A stack of round caps, 40 mm across and 10 mm thick, stands in a training station. This part guides a pusher that moves the lowest cap out to where a robot picks it. Datum: the stack's axis at the module plate; the cap leaves toward −x.

- Pusher: 40.5 mm wide and 12 mm high, with a 60 mm stroke. Its blade, which goes under the stack, is only 7 mm high; drawn back, its hollow nose lies on a 42 mm circle about the stack's axis.
- Cylinder: its mounting face is at x = 115. Two M4 screws lie 19 mm below the rod's axis, 8 mm to either side. It pushes with up to 120 N.
- The stack's guide sits on top, from x = −29 to 58, and is 64 mm wide. Its M4 screws are at x = 44, y = ±26.
- M5 screws come from below at x = −35 and 70, y = 0.
- The robot picks the cap with its underside 42.5 mm above the plate, and needs at least 7 mm of its edge free.
- 150 a year.

The pusher, the stack and the pick place must line up, so one block carries all three. It is milled from 6061-T6 in three set-ups, tumbled and anodised, and measures 200 x 64 x 55 mm.

A channel 41 mm wide and 12.5 mm deep runs from the cylinder's end and leaves the pusher 0.25 mm a side. Its floor is at 42.5 mm, the pick height. It ends in a half circle at x = −80. The pusher's nose starts 1 mm behind the cap, so its 60 mm stroke moves the cap by 59 mm and leaves the cap's edge at x = −79, 1 mm short of the end. The end only stops a cap that slides on; the jaws centre it as they close.

In front of the stack's guide, the walls are milled down to 2 mm above the floor. That still holds the cap in place, and leaves 8 mm of its edge for the jaws.

The walls beside the channel are 11.5 mm thick, which leaves 3.5 mm of metal between the guide's M4 threads and the channel. The rod's axis lies at mid-channel, so the cylinder's threads are 29.75 mm up.

The part in CadQuery (millimetres):

```python
"""Cap base."""

import math
import cadquery as cq

PITCH = {4: 0.7, 5: 0.8}
CYLINDER_SCREWS = [(-8, -19), (8, -19)]
START, STOP, FRONT, END = -85, -80, -29, 115
WIDTH, HEIGHT, CHANNEL = 64, 55, 41
SCREWS = [(44, -26), (44, 26)]
CHANNEL_DEPTH = 12.5
PICK_DEPTH = 2
MAGAZINE_FEET = [(-35, 0), (70, 0)]


def tap(places, depth, size):
    """Blind tapped holes, with the tap drill's run-out beyond the thread."""
    core = round(size - PITCH[size] + 0.001, 1)
    floor = depth + 2 * PITCH[size]
    hole = (
        cq.Workplane("XZ")
        .polyline([
            (0, 0),
            (size / 2, 0),
            (size / 2, depth),
            (core / 2, depth),
            (core / 2, floor),
            (0, floor + core / 2 * math.tan(math.radians(20))),
        ])
        .close()
        .revolve(360, (0, 0), (0, 1))
        .val()
    )
    return places.eachpoint(lambda loc: hole.moved(loc), useLocalCoordinates=True)


def make_cap_base():
    """The pusher runs in its channel, and sets the lowest part of the stack out in front of the head, where the walls are low enough for the jaws."""
    body = cq.Workplane("XY").box(END - START, WIDTH, HEIGHT, centered=False).translate((START, -WIDTH / 2, 0))

    channel_end = END + CHANNEL
    channel = (
        cq.Workplane("XY", origin=((STOP + channel_end) / 2, 0, HEIGHT - CHANNEL_DEPTH))
        .slot2D(channel_end - STOP, CHANNEL)
        .extrude(CHANNEL_DEPTH)
    )
    pick = (
        cq.Workplane("XY")
        .box(FRONT - START + 1, 2 * WIDTH, CHANNEL_DEPTH - PICK_DEPTH, centered=False)
        .translate((START - 1, -WIDTH, HEIGHT - CHANNEL_DEPTH + PICK_DEPTH))
    )
    body = body.cut(channel).cut(pick)

    # each plane faces into the material
    top = cq.Workplane(cq.Plane((0, 0, HEIGHT), (1, 0, 0), (0, 0, -1)))
    bottom = cq.Workplane("XY")
    end = cq.Workplane(cq.Plane((END, 0, HEIGHT - CHANNEL_DEPTH / 2), (0, 1, 0), (-1, 0, 0)))
    return (
        body
        .cut(tap(top.pushPoints([(x, -y) for x, y in SCREWS]), 10, 4))
        .cut(tap(bottom.pushPoints(MAGAZINE_FEET), 10, 5))
        .cut(tap(end.pushPoints([(y, -z) for y, z in CYLINDER_SCREWS]), 10, 4))
    )


result = make_cap_base()
```
